Two of these uprights, left and right, form the mast of a serving robot built 3,000 times a year, so 6,000 are needed. With the datum on the inner face at the centre of the foot pattern (M6 at 56 by 26 mm, 5 mm dowels 68 mm apart), tray brackets fix with pairs of M5 screws 56 mm apart at 103, 326.5 and 582 mm up, the upper two pairs on a face 12 mm further out; a crossbeam's end plate fixes with M6 at 765 and 797 mm up, on a seat facing outward 16.2 mm from the datum. Each bracket brings 50 N, a push of 125 N sideways may act 815 mm up, cables enter at the foot and run up inside, and a separate trim closes the outer side with screws from the inner side at 135, 275, 475 and 675 mm.

The 12 mm step, the raised beam seat and the cable way rule out a plain extrusion, and 6,000 a year pay for a die. I cast an A380 channel, open outward, 90 mm wide with a 3.5 mm web. Everything is symmetric fore and aft, so the same casting serves left and right.

The bending moment peaks toward the foot, where the channel is 36.5 mm deep. It runs down to 24.5 mm at 80 mm up. There one upright alone would take 125 N × 0.735 m = 92 N m on about 1.2 cm³, or 80 MPa, roughly half of the yield.

Tray screws get 5 mm bosses on the web for thread length, and 12.7 mm bosses form the beam's seat. They are cored, then drilled and tapped. Four cross ribs stiffen the channel. A 30 by 50 mm window at the foot admits the cables. The dowel holes are reamed 0.02 mm under size, so the pins stay in the upright. Powder coating finishes it.

The model, in CadQuery:

```python
"""Upright, as it stands on the left. x runs outward from the robot's middle, z (s in the code) up along the upright.
The brief's datum is at x = 203, y = 0, z = 225. The mast leans back by LEAN degrees; TRAY_Z are plumb heights over the ground."""

import math
import cadquery as cq

CLEAR = {3: 3.4, 4: 4.5, 5: 5.5, 6: 6.6, 8: 9}
SHUT_OFF = 3  # degrees that an edge leans where the halves of a mould shut on each other
LEAN = 6.5
FRAME_D, FRAME_T, TRIM_T, CAST_WALL = 90, 27, 2.5, 3.5
NARROW_X, WIDE_X = 203, 215
FLARE_X = WIDE_X + FRAME_T
FOOT_S = 194
FLARE_S = (262, 305)
KNEE_S = (386, 416)
NECK_S = (938, 970)
UPRIGHT_TOP_S = 1040
FOOT_BOLTS = [(y, s) for s in (212, 238) for y in (-28, 28)]
FOOT_DOWELS = [(-34, 225), (34, 225)]
DOWEL_D = 5
DOWEL_TIGHT = DOWEL_D - 0.02
CORE_BOLTS = [(0, 990), (0, 1022)]
CORE_SEAT_X = 219.2
TRIM_SCREW_S, TRIM_SCREW_HOLE = (360, 500, 700, 900), 3.9
UPRIGHT_RIB_S = (272, 465, 650, 880)
TRAY_Z = (320, 542, 796)
BRACKET_SCREW_Y = 28
BRACKET_SCREW_Z = 6


def tan(degrees):
    return math.tan(math.radians(degrees))


def cos(degrees):
    return math.cos(math.radians(degrees))


def prism(points, reach=600):
    """An outline drawn through to both sides of its plane."""
    return cq.Workplane("XZ").polyline(points).close().extrude(reach, both=True)


def cast_boss(d, height, draft, radius=1):
    """A drafted boss along x with a blend at its root, for die castings."""
    r = d / 2
    blend = radius / tan((90 + draft) / 2)  # from the root's corner to the ends of the blend
    rise = blend * cos(draft)
    return (
        cq.Workplane("XY")
        .moveTo(-0.5, 0)
        .lineTo(-0.5, r + 2)
        .lineTo(0, r + 2)
        .lineTo(0, r + blend)
        .tangentArcPoint((rise, r - rise * tan(draft)), relative=False)
        .lineTo(height, r - height * tan(draft))
        .lineTo(height, 0)
        .close()
        .revolve(360, (0, 0, 0), (1, 0, 0))
    )


def inner_x(s):
    """Where an upright's inner face lies."""
    return WIDE_X if KNEE_S[1] <= s <= NECK_S[0] else NARROW_X


def inner_line(out=0):
    return [(inner_x(s) + out, s) for s in (100, *KNEE_S, *NECK_S, 1200)]


def outer_line(out=0):
    """The trim's outer face, which flares to the base's side at the foot."""
    return [(FLARE_X + out, 100), (FLARE_X + out, FLARE_S[0]), (NARROW_X + FRAME_T + out, FLARE_S[1]), *inner_line(FRAME_T + out)[1:]]


def tray_screw_s(z):
    return (z + BRACKET_SCREW_Z) / cos(LEAN)


def on_web(y, s, out=CAST_WALL):
    """A place in the upright's channel."""
    return (inner_x(s) + out, y, s)


def inward(origin):
    """A workplane that faces the robot's middle."""
    return cq.Workplane(cq.Plane(origin=origin, xDir=(0, 1, 0), normal=(-1, 0, 0)))


def upright_body(inset, top):
    """The drafted channel, or with an inset the room in it, open toward +x. The room has the greater draft"""
    reach, draft = 70, SHUT_OFF if inset else 1.5
    grow = (reach - FRAME_T) * tan(draft) - inset
    return (
        inward((NARROW_X + reach, 0, (FOOT_S + top) / 2))
        .rect(FRAME_D + 2 * grow, top - FOOT_S + 2 * grow)
        .extrude(reach + 5, taper=draft)
        .intersect(prism([*inner_line(inset), (300, 1200), (300, 100)]))
        .edges()
        .filter(lambda e: e.Center().x < WIDE_X + 5 and abs(e.Center().y) > 30)
        .fillet(4 - 0.7 * inset)
    )


def cable_window():
    """Where the head's cables enter the channel"""
    return (
        inward(on_web(0, 228, CAST_WALL + 1))
        .placeSketch(cq.Sketch().rect(30, 50).vertices().fillet(8))
        .extrude(CAST_WALL + 2, taper=5)
    )


TRAY_BOSSES = [(y, tray_screw_s(z)) for z in TRAY_Z for y in (-BRACKET_SCREW_Y, BRACKET_SCREW_Y)]
TRAY_BOSS_H, CORE_BOSS_H = 5, CORE_SEAT_X - NARROW_X - CAST_WALL


def upright_casting():
    casting = (
        upright_body(0, UPRIGHT_TOP_S)
        .cut(upright_body(CAST_WALL, UPRIGHT_TOP_S + 60))
        .cut(prism([*outer_line(-TRIM_T), (400, 1200), (400, 100)]))
    )
    for s in UPRIGHT_RIB_S:
        rib = cq.Workplane("YZ", origin=on_web(0, s, CAST_WALL - 0.5)).rect(FRAME_D - 5, 3).extrude(5, taper=3)
        casting = casting.union(rib)
    for places, d, height in ((TRAY_BOSSES, 10.5, TRAY_BOSS_H), (CORE_BOLTS, 12, CORE_BOSS_H)):
        boss = cast_boss(d, height, 3)
        for y, s in places:
            casting = casting.union(boss.translate(on_web(y, s)))
    return casting.cut(cable_window())


upright = upright_casting()
for places, d in ((FOOT_BOLTS, CLEAR[6]), (FOOT_DOWELS, DOWEL_TIGHT), (TRAY_BOSSES, 5), (CORE_BOLTS, 6), ([(0, s) for s in TRIM_SCREW_S], TRIM_SCREW_HOLE)):  # 5 and 6 are tapped
    upright = upright.cut(cq.Workplane("YZ").pushPoints(places).circle(d / 2).extrude(300))

result = upright
```
